Fitters connect the mains of a wall charger through an opening in its lid. This part closes that opening afterwards. Measure from the opening's centre on the lid's flat front face.

- Opening: 124 × 70 mm with 6 mm corners, narrowing inward by 1° a side; its collar is 11.5 mm deep.
- Lid: M4 threads at (±44, ±46), in blind holes.
- Seal: a frame of 3 mm sponge, 124 × 70 mm inside and 134 × 80 mm outside, that needs 25 to 40% squeeze. It must stay with the hatch when that is taken off.
- Room: 143 × 107 mm between the lid's ribs, and 14 mm forward to a cover that takes any blow.
- Terminals at 230 V lie behind it. IP55, 50 °C outside and about 60 °C inside.
- Opened with a screwdriver, on site, by one person.
- 20,000 pieces a year.

The hatch must press a sponge frame evenly, whoever tightens the screws. Four stops, 9 mm across, therefore stand 2 mm below the plate round the screw holes. They meet the lid when the 3 mm sponge has come down to 2 mm, a squeeze of one third.

The screws lie outside the sponge, with 1.5 mm between stop and seal, so they need no seals of their own.

The plate is 140 × 104 mm and 3 mm thick. A hollow spigot 10 mm deep stiffens it between the screws. It enters the opening with about 0.3 mm a side, which centres the hatch while the first screw is started. The sponge fits round it and is stuck to the plate, so both come off together.

Flame-retardant polycarbonate suits a cover over mains terminals at 60 °C. Injection moulding forms plate, stops and spigot in one shot, parted at the sealing face.

The part in build123d (millimetres):

```python
"""Hatch."""

from math import radians, tan
from build123d import *

WALL = 3
OPENING = (124, 70)
HATCH_SCREWS = [(x, y) for x in (-44, 44) for y in (-46, 46)]
SQUEEZED = 2
CUT = Mode.SUBTRACT
ON = (Align.CENTER, Align.CENTER, Align.MIN)


def level(z):
    return Plane.XY.offset(z)


def pegs(spots, d, tip, root, mode=Mode.ADD, draft=0.6, on=Plane.XY):
    """Drafted bosses or cored holes: d across at the tip, wider toward the root."""
    radii = (d / 2 + abs(tip - root) * tan(radians(draft)), d / 2)
    with Locations(*[on.location * Pos(x, y, min(tip, root)) for x, y in spots]):
        Cone(*(radii if root < tip else radii[::-1]), abs(tip - root), align=ON, mode=mode)


def plaque(spot, size, corner, grow, start, end, draft=1, mode=Mode.ADD):
    """A rounded rectangle, moved out by grow, that narrows from start to end."""
    with BuildSketch(level(start), mode=Mode.PRIVATE) as sketch, Locations(spot):
        RectangleRounded(size[0] + 2 * grow, size[1] + 2 * grow, corner + grow)
    extrude(sketch.sketch, end - start, taper=draft, mode=mode)


top = SQUEEZED + WALL
with BuildPart() as hatch:
    plaque((0, 0), (OPENING[0], OPENING[1] + 18), 0, 8, SQUEEZED, top)
    plaque((0, 0), OPENING, 6, -0.3, SQUEEZED, SQUEEZED - 10)
    plaque((0, 0), OPENING, 6, -2.1, SQUEEZED - 10, SQUEEZED, mode=CUT)
    pegs(HATCH_SCREWS, 9, 0, top - 1)  # stops that limit the gasket's squeeze
    pegs(HATCH_SCREWS, 4.5, 0, top, CUT)

result = hatch.part
```
